Between a welding robot's roll joint and its wrist, one link must hold the wrist, its two motors and an 18 mm torch lead on the roll axis; 300 a year. From the wrist centre, x runs back and y across.

A Ø110 shaft end with six M6 screws on Ø80 meets the link at x = 460; fixed screw heads lie from x = 457 on, outside Ø169, and a zero mark's head from x = 460 on, outside Ø159. The wrist with its reducer is 133.5 mm wide. The reducer bolts to a face at y = 62 (Ø60 spigot, twelve M4 on Ø82), and a Ø52 × 7 bearing sits from y = −77 to −84. Belt motors lie crosswise on sliding plates: a 60 mm square one, 132 mm long, at x = 329, 66 mm up, and a 40 mm one at x = 223, 55 mm up. Covers close both sides, and a rubber grommet round the motors' leads closes their way in. Bending reaches 612 N·m at the rear; spatter is constant.

A fork supports the wrist at both ends of its axis and leaves the roll axis open. Its closed motor room and open slot call for cores, so the link is sand cast in A356, light because it hangs far out.

The machined sides stand 170 mm apart. Between them a closed chamber above the axis holds both motors crosswise, safe from spatter. Their leads come up through a 34 × 76 mm window in its floor, which the grommet shuts. The 60 mm motor starts at its plate in one side, at y = 75, and ends at y = −57, 11 mm short of the opposite wall. Pockets in the sides let each motor plate slide 6 mm in, to pass its belt over the pulley rims, and 2 mm out for tension.

Below the chamber an 84 mm wide slot, open downward, takes the torch lead and widens into the fork. The near hub is cast back to y = −74. With the reducer face at 62 that leaves 136 mm for a wrist of 133.5 mm, which slides in from the front with its reducer already fitted.

At the rear a Ø152 collar meets the shaft and turns clear inside the screw heads.

CAD program (build123d, mm):

```python
"""Forearm."""

import math
from collections import namedtuple
from functools import cache
from build123d import *

FOREARM = 635  # the elbow's axis, behind this link, to the wrist centre, along the roll axis
STOCK = 3  # machining allowance of the castings
PITCH = {3: 0.5, 4: 0.7, 5: 0.8, 6: 1, 8: 1.25, 10: 1.5, 12: 1.5, 16: 2, 25: 1.5, 32: 1.5}  # M12, M25 and M32 are the fine threads of grease plugs and glands
CLEAR = {3: 3.4, 4: 4.5, 5: 5.5, 6: 6.6, 8: 9, 10: 11, 16: 17.5}


def polar(r, angle, at=(0, 0)):
    return at[0] + r * math.cos(math.radians(angle)), at[1] + r * math.sin(math.radians(angle))


def circle_of(count, pcd, first=0, at=(0, 0)):
    return [polar(pcd / 2, first + k * 360 / count, at) for k in range(count)]


def corners(width, height, at=(0, 0)):
    return [(at[0] + i * width / 2, at[1] + j * height / 2) for i, j in ((1, 1), (-1, 1), (-1, -1), (1, -1))]


Motor = namedtuple("Motor", "side pilot spigot pcd screw flange shaft reach key body length")
MOTOR_60 = Motor(60, 50, 3, 70, 5, 7, 14, 30, 5, 130, 170)
MOTOR_40 = Motor(40, 30, 2.5, 46, 4, 5, 8, 25, 3, 82, 112)
WAVE_D = 90
WAVE_PILOT = 60
WAVE_CASE_HOLES = circle_of(12, 82)
BELT_PITCH = 3
BEND_BELT, TWIST_BELT = (36, 36, 260), (72, 20, 200)  # teeth at the wrist, at the motor, in the belt


def belt_span(belt):
    """Centre distance at which the belt is tight."""
    r1, r2 = (n * BELT_PITCH / (2 * math.pi) for n in belt[:2])
    span = belt[2] * BELT_PITCH / 2
    for _ in range(20):
        a = math.asin((r1 - r2) / span)
        span = (belt[2] * BELT_PITCH - r1 * (math.pi + 2 * a) - r2 * (math.pi - 2 * a)) / (2 * math.cos(a))
    return span


CAP_X = -170
LOBE_TURN = 210
ROLL_HUB, ROLL_HOLES = 110, circle_of(12, 80, 15)  # every other screw holds the gear, the rest the forearm
SLEEVE_BORE = 50
SIDE_Y, FORK = 85, (-72, 66)  # the outer faces; the gap between the beams
HUB_Y, HUB_X = -74, (35, 65)  # the near hub is cast set back, from its front to a ramp, to let the wrist with its reducer slide in
COVER_R = 59
COVER_MARGIN = 2  # the forearm stands that far out all round its covers
COVER = [(20, 49, 0), (232, 111, 260), (408, 119, 20), (427, 98, 20), (427, 16, 16), (272, 12, 60), (30, -47, 0)]  # x, z, corner radius
HUB_HOLES, BEAM_HOLES = [polar(COVER_R - 7, a) for a in (115, 184, 270)], [(165, 84.5), (186, -1.5), (330, 108), (420, 60), (345, 21)]
BELLY = [(50, 80, -44, -10, 2.6), (130, 82, -33, 10, 2.6), (250, 82, -32, 24, 2.2), (340, 76, -44, 36, 2), (395, 69, -63, 56, 2), (445, 67, -67, 67, 2)]  # x, half width, bottom, top, fullness
COLLAR_R, COLLAR_X = 76, (441, FOREARM + CAP_X - 2)
SLOT_W, SLOT_END, SLOT_ROOF = 84, 402, 22
CHAMBER = [(185, 29), (185, 90), (240, 103), (418, 110), (418, 34), (300, 29)]
CHAMBER_Y = 68
MOTOR_Y = 75
BEND_MOTOR = (math.sqrt(belt_span(BEND_BELT) ** 2 - 66**2), 66)
TWIST_MOTOR = (math.sqrt(belt_span(TWIST_BELT) ** 2 - 55**2), 55)
FOREARM_EARTH = (402, 45)
CHAMBER_WINDOW = ((271, -3), (34, 76), 10)  # in the chamber's floor
BEND_PLATE, BEND_SLOTS = (124, 64), (96, 40)
TWIST_PLATE, TWIST_SLOTS = (102, 44), (74, 26)
BELT_SLACK, BELT_TAKE_UP = 6, 2  # a motor slides that far in to pass its belt over the pulleys' rims, and that far out to tension it
WAVE_Y, WAVE_SCREW_Y = 62, 80  # the seat of the wrist's reducer and, outside it, that of a flanged bearing housing which the same screws hold
TRUNNION_BEARING, TRUNNION_Y = (40, 52, 7), -77
BEND_MARK_TURN = 105
Seat = namedtuple("Seat", "axis at d start end fit lead", defaults=(False, 0))  # round face, recess or bore; fit: H7
LeadIn = namedtuple("LeadIn", "axis at d start end")  # the chamfer of a bore that was cut from its other end
Flat = namedtuple("Flat", "axis at size r start end turn", defaults=(0,))  # rectangular face or recess
Skim = namedtuple("Skim", "axis at size start end")  # an open face
Spigot = namedtuple("Spigot", "axis at d reach start end")  # a round boss, and the face round it out to the diameter `reach`
BackFace = namedtuple("BackFace", "axis at d start end")  # an inner face, reached through the bore from `end`'s side
BackLeadIn = namedtuple("BackLeadIn", "axis at d start end")  # the chamfer at such a face
Drilled = namedtuple("Drilled", "axis points d start end kind", defaults=("through",))  # or "flat", "reamed", "bored"
Tapped = namedtuple("Tapped", "axis points m start end through", defaults=(False,))
Radial = namedtuple("Radial", "at along m depth bore", defaults=(0,))  # a tapped hole in any direction; bore: how far it is drilled on
UP = (Align.CENTER, Align.CENTER, Align.MIN)
WAY = {"x": Vector(1, 0, 0), "y": Vector(0, 1, 0), "z": Vector(0, 0, 1)}


def spot(axis, at, level):
    return {"x": (level, *at), "y": (at[0], level, at[1]), "z": (*at, level)}[axis]


def across(axis, level):
    """The sketch plane at that level, whose two coordinates are the piece's other two."""
    return {"x": Plane.YZ.offset(level), "y": Plane.XZ.offset(-level), "z": Plane.XY.offset(level)}[axis]


def facing(axis, at, level, sign=1, turn=0):
    """A place whose z points along the axis (sign 1) or against it."""
    return Location(Plane(spot(axis, at, level), across(axis, 0).x_dir, WAY[axis] * sign)) * Location((0, 0, 0), (0, 0, turn))


def outline(points):
    """A polygon from (u, v) or (u, v, corner radius)."""
    with BuildSketch() as face:
        with BuildLine():
            Polyline([p[:2] for p in points], close=True)
        make_face()
        for u, v, r in (p for p in points if len(p) > 2 and p[2]):
            fillet(face.vertices().sort_by_distance((u, v, 0))[0], r)
    return face.sketch


def slab(axis, start, end, face, edge=0):
    """A sketch drawn out from start to end; edge rounds the rim at the end."""
    with BuildPart() as part:
        with BuildSketch(across(axis, start)):
            add(face)
        extrude(amount=abs(end - start), dir=WAY[axis] * (end - start))
        if edge:
            fillet(part.faces().sort_by(Axis((0, 0, 0), WAY[axis] * (end - start)))[-1].edges(), edge)
    return part.part


def drum(axis, at, d, start, end, edge=0, taper=0):
    with BuildPart() as part:
        with Locations(facing(axis, at, start, math.copysign(1, end - start))):
            if taper:
                Cone(d / 2, d / 2 - abs(end - start) * math.tan(math.radians(taper)), abs(end - start), align=UP)
            else:
                Cylinder(d / 2, abs(end - start), align=UP)
        if edge:
            fillet(part.faces().filter_by(GeomType.PLANE).sort_by(Axis((0, 0, 0), WAY[axis] * (end - start)))[-1].edges(), edge)
    return part.part


def oblong(at, size, r, turn=0):
    with BuildSketch() as face:
        with Locations(at):
            RectangleRounded(*size, r, rotation=turn)
    return face.sketch


def turned(profile):
    """A body of revolution about z from (r, z) points."""
    with BuildPart() as part:
        with BuildSketch(Plane.XZ):
            add(outline(profile))
        revolve(axis=Axis.Z)
    return part.part


def core_depth(m, depth):
    """How far the tap drill's full diameter goes under a thread of that depth."""
    return depth + 2.5 * PITCH[m]


def tap_drill(m):
    return round(m - PITCH[m] + 0.01, 1)


@cache
def tapped_hole(m, depth, through, bore=0):
    r, core = m / 2, tap_drill(m) / 2
    if through:
        return turned([(0, -0.5), (r, -0.5), (r, depth), (0, depth)])
    low, point = bore or core_depth(m, depth), 118 if bore else 140  # a long passage takes a twist drill
    return turned([(0, -0.5), (r, -0.5), (r, depth), (core, depth), (core, low), (0, low + core / math.tan(math.radians(point / 2)))])


def machined(features):
    """Cuts the listed faces, seats and holes into the piece that is being built."""
    for f in features:
        if isinstance(f, Radial):
            with Locations(Plane(f.at, z_dir=f.along)):
                add(tapped_hole(f.m, f.depth, False, f.bore), mode=Mode.SUBTRACT)
            continue
        sign, depth = math.copysign(1, f.end - f.start), abs(f.end - f.start)
        if isinstance(f, (Flat, Skim)):
            face = oblong(f.at, f.size, f.r, f.turn) if isinstance(f, Flat) else outline(corners(*f.size, f.at))
            add(slab(f.axis, f.start, f.end, face), mode=Mode.SUBTRACT)
            continue
        with Locations(*[facing(f.axis, at, f.start, sign) for at in (f.points if hasattr(f, "points") else [f.at])]):
            if isinstance(f, Tapped):
                add(tapped_hole(f.m, depth, f.through), mode=Mode.SUBTRACT)
            elif isinstance(f, (LeadIn, BackLeadIn)):
                Cone(f.d / 2 + depth, f.d / 2, depth, align=UP, mode=Mode.SUBTRACT)
            elif isinstance(f, Spigot):
                add(turned([(f.d / 2, 0), (f.reach / 2, 0), (f.reach / 2, depth), (f.d / 2, depth)]), mode=Mode.SUBTRACT)
            else:
                Cylinder(f.d / 2, depth, align=UP, mode=Mode.SUBTRACT)
            if isinstance(f, Seat) and f.lead:
                Cone(f.d / 2 + f.lead, f.d / 2, f.lead, align=UP, mode=Mode.SUBTRACT)


def radial(axis, at, r, angle, level, m=5, depth=8, bore=0):
    """A tapped hole in a round face about that axis; the default size is that of the zero marks."""
    return Radial(spot(axis, polar(r, angle, at), level), spot(axis, polar(-1, angle), 0), m, depth, bore)


def section(x, half, low, high, fullness):
    """A superellipse across x."""
    turns = [k * math.pi / 12 for k in range(24)]
    power = lambda t: math.copysign(abs(t) ** (2 / fullness), t)
    return Wire([Edge.make_spline([Vector(x, half * power(math.sin(t)), (low + high) / 2 + (high - low) / 2 * power(math.cos(t))) for t in turns], periodic=True, parameters=list(range(25)))])


FOREARM_MARKS = [radial("x", (0, 0), COLLAR_R, LOBE_TURN, COLLAR_X[0] + 9), radial("y", (0, 0), COVER_R + 2, BEND_MARK_TURN, FORK[1] + 9)]
HUB_HOLE = radial("y", (0, 0), COVER_R + 2, 86, (HUB_Y - SIDE_Y) / 2)
BEND_PLATE_HOLES, TWIST_PLATE_HOLES = corners(*BEND_SLOTS, BEND_MOTOR), corners(*TWIST_SLOTS, TWIST_MOTOR)


def plate_pocket(at, plate, side):
    return Flat("y", (at[0] - (BELT_SLACK - BELT_TAKE_UP) / 2, at[1]), (plate[0] + BELT_SLACK + BELT_TAKE_UP + 1, plate[1] + 4), 7, side * SIDE_Y, side * MOTOR_Y)


FOREARM_CUTS = [
    Skim("y", (182, 28), (500, 194), SIDE_Y + STOCK, SIDE_Y),
    Seat("y", (0, 0), WAVE_D + 4, SIDE_Y, WAVE_SCREW_Y),
    Seat("y", (0, 0), WAVE_PILOT, WAVE_SCREW_Y, WAVE_Y - STOCK, True),
    BackFace("y", (0, 0), WAVE_D + 8, WAVE_Y - STOCK, WAVE_Y),
    BackLeadIn("y", (0, 0), WAVE_PILOT, WAVE_Y, WAVE_Y + 0.6),
    plate_pocket(BEND_MOTOR, BEND_PLATE, 1),
    Drilled("y", WAVE_CASE_HOLES, CLEAR[4], WAVE_SCREW_Y, WAVE_Y),
    Tapped("y", BEND_PLATE_HOLES, 4, MOTOR_Y, CHAMBER_Y - 1, True),
    Tapped("y", HUB_HOLES, 4, SIDE_Y, FORK[1], True),
    Tapped("y", BEAM_HOLES, 4, SIDE_Y, SIDE_Y - 9.2),
    Skim("y", (182, 28), (500, 194), -SIDE_Y - STOCK, -SIDE_Y),
    Seat("y", (0, 0), TRUNNION_BEARING[1], -SIDE_Y, TRUNNION_Y, True, 0.5),
    Seat("y", (0, 0), TRUNNION_BEARING[1] - 4, TRUNNION_Y, HUB_Y),
    plate_pocket(TWIST_MOTOR, TWIST_PLATE, -1),
    Tapped("y", TWIST_PLATE_HOLES, 4, -MOTOR_Y, 1 - CHAMBER_Y, True),
    Tapped("y", HUB_HOLES, 4, -SIDE_Y, HUB_Y, True),
    Tapped("y", BEAM_HOLES, 4, -SIDE_Y, 9.2 - SIDE_Y),
    Tapped("y", [FOREARM_EARTH], 6, -SIDE_Y, 11 - SIDE_Y),
    Seat("x", (0, 0), 2 * COLLAR_R + 2, COLLAR_X[1] + STOCK, COLLAR_X[1]),
    Seat("x", (0, 0), ROLL_HUB, COLLAR_X[1], COLLAR_X[1] - 3, True, 0.8),
    Tapped("x", ROLL_HOLES[::2], 6, COLLAR_X[1] - 3, COLLAR_X[1] - 20),
    *FOREARM_MARKS,
    HUB_HOLE,
]


@cache
def cover_face(grow=0):
    """The forearm from the side."""
    with BuildSketch() as face:
        add(outline(COVER))
        Circle(COVER_R)
        fillet([v for v in face.vertices() if v.X > 0 and abs(math.hypot(v.X, v.Y) - COVER_R) < 0.01 and abs(v.Y) > 1], 25)
        if grow:
            offset(amount=grow)
    return face.sketch


@cache
def forearm_casting():
    with BuildPart() as slot:  # open from below, for the torch cable
        half = SLOT_W / 2
        with BuildSketch(Plane.XY.offset(SLOT_ROOF)):
            with BuildLine():
                Polyline((SLOT_END - half, half), (235, half), (135, FORK[1]), (-80, FORK[1]), (-80, FORK[0]), (135, FORK[0]), (235, -half), (SLOT_END - half, -half))
                ThreePointArc((SLOT_END - half, -half), (SLOT_END, 0), (SLOT_END - half, half))
            make_face()
        extrude(amount=-110)
        add(slab("z", SLOT_ROOF - 1, 140, outline([(-80, FORK[0]), (CHAMBER[0][0] - 8, FORK[0], 25), (CHAMBER[0][0] - 8, FORK[1], 25), (-80, FORK[1])])))
        add(slab("z", -80, 80, outline([(-80, HUB_Y), (HUB_X[0], HUB_Y), (HUB_X[1], FORK[0] + 0.5), (-80, FORK[0] + 0.5)])))
    with BuildPart() as forearm:
        with BuildSketch(across("y", -SIDE_Y - STOCK)):
            add(cover_face(COVER_MARGIN))
        extrude(amount=2 * (SIDE_Y + STOCK), dir=(0, 1, 0))
        add(Solid.make_loft([section(*row) for row in BELLY]))
        fillet(forearm.edges(Select.NEW), 4)
        with Locations(facing("x", (0, 0), 0)):
            add(turned([(0, COLLAR_X[0] - 9), (60, COLLAR_X[0] - 9), (70, COLLAR_X[0], 4), (COLLAR_R, COLLAR_X[0], 3), (COLLAR_R, COLLAR_X[1] + STOCK), (0, COLLAR_X[1] + STOCK)]))
        add(slot.part, mode=Mode.SUBTRACT)
        add(drum("y", (0, 0), WAVE_D + 4, FORK[1] + 1, WAVE_Y - STOCK))
        add(drum("y", (0, 0), WAVE_PILOT - 2 * STOCK, WAVE_Y - STOCK - 1, SIDE_Y + STOCK + 1), mode=Mode.SUBTRACT)
        add(drum("y", (0, 0), TRUNNION_BEARING[1] - 4 - 2 * STOCK, FORK[0] + 1, -SIDE_Y - STOCK - 1), mode=Mode.SUBTRACT)
        add(drum("x", (0, 0), SLEEVE_BORE + 4, SLOT_END - 26, COLLAR_X[1] + STOCK + 1), mode=Mode.SUBTRACT)
        add(slab("y", -CHAMBER_Y, CHAMBER_Y, outline([(x, z, 6) for x, z in CHAMBER])), mode=Mode.SUBTRACT)
        add(slab("z", 10, CHAMBER[0][1] + 2, oblong(*CHAMBER_WINDOW)), mode=Mode.SUBTRACT)
        for at, motor, slots in ((BEND_MOTOR, MOTOR_60, BEND_SLOTS), (TWIST_MOTOR, MOTOR_40, TWIST_SLOTS)):
            add(slab("y", -SIDE_Y - STOCK - 1, SIDE_Y + STOCK + 1, oblong(at, (slots[0] - 14, motor.side + 3), 4)), mode=Mode.SUBTRACT)
    return forearm.part


with BuildPart() as forearm:
    add(forearm_casting())
    machined(FOREARM_CUTS)

result = forearm.part
```
